- The moving piece of a check valve that lies on its side in an acid pump.
- Datum: the plane of the seat's 22 mm edge. The seat is a 45° chamfer from a 20 mm bore.
- It slides in a 30 mm bore that ends 40 mm behind the datum. That end face, from 24.5 to 30 mm across, is the stop.
- Lift: 4 to 6 mm.
- A light coil spring, 24 mm outside and 16 mm inside, pushes it shut. The spring's near end must sit 12 mm behind the datum.
- 40 L/min passes round the cone and on through the middle of the spring.
- 0.3 MPa when shut, two cycles a second, liquid up to 100 °C, no metal or rubber.
- 800 a year.

Gravity won't centre a valve that lies on its side, so the poppet carries its own guide. It is turned from PTFE, then milled to leave four ribs.

The 45° cone runs from 16 to 23.5 mm and so overlaps the seat on both sides. Behind it the 23.5 mm body leaves a 273 mm² ring to the bore, more than the roughly 200 mm² at the lifted seat.

The ribs are 5 mm wide and 29.6 mm across, a 0.2 mm clearance all round. They end at 35 mm, so they meet the stop after 5 mm of lift; no separate stop is needed. Their length also keeps the cone square to its seat.

Inside, a 24.5 mm bore holds the spring between the ribs. It steps to 18 mm at the 12 mm mark, which leaves four ledges for the spring to stand on. Liquid turns inward through the openings between the ribs.

The model, in build123d:

```python
"""Poppet."""

from build123d import *

GALLERY_D = 20
SEAT = 1
LIFT = 5
CASE_ROOM = 40
CONE_TIP, CONE_D, CONE_BACK, RIB_D, RIB_BORE, RIB_W, SPRING_Z = -3, 23.5, 5, 29.6, 18, 5, 12
POCKET_D = 24.5
SEAT_D = GALLERY_D + 2 * SEAT
CONE_TIP_D, CONE_Z = SEAT_D + 2 * CONE_TIP, (CONE_D - SEAT_D) / 2
RIB_Z, RIB_END = CONE_BACK + (RIB_D - CONE_D) / 2, CASE_ROOM - LIFT
UP, CUT = (Align.CENTER, Align.CENTER, Align.MIN), Mode.SUBTRACT


def disc(d, z0, z1, mode=Mode.ADD):
    with Locations((0, 0, z0)):
        Cylinder(d / 2, z1 - z0, align=UP, mode=mode)


def cone(d0, d1, z0, z1, mode=Mode.ADD):
    with Locations((0, 0, z0)):
        Cone(d0 / 2, d1 / 2, z1 - z0, align=UP, mode=mode)


with BuildPart() as poppet:
    cone(CONE_D, RIB_D, CONE_BACK, RIB_Z)
    disc(RIB_D, RIB_Z, RIB_END)
    disc(RIB_BORE, CONE_BACK, SPRING_Z, CUT)
    disc(POCKET_D, SPRING_Z, RIB_END, CUT)
    with GridLocations(RIB_W + RIB_D, RIB_W + RIB_D, 2, 2):
        Box(RIB_D, RIB_D, RIB_END, align=UP, mode=CUT)
    disc(CONE_D, CONE_Z, CONE_BACK)
    cone(CONE_TIP_D, CONE_D, CONE_TIP, CONE_Z)

result = poppet.part
```
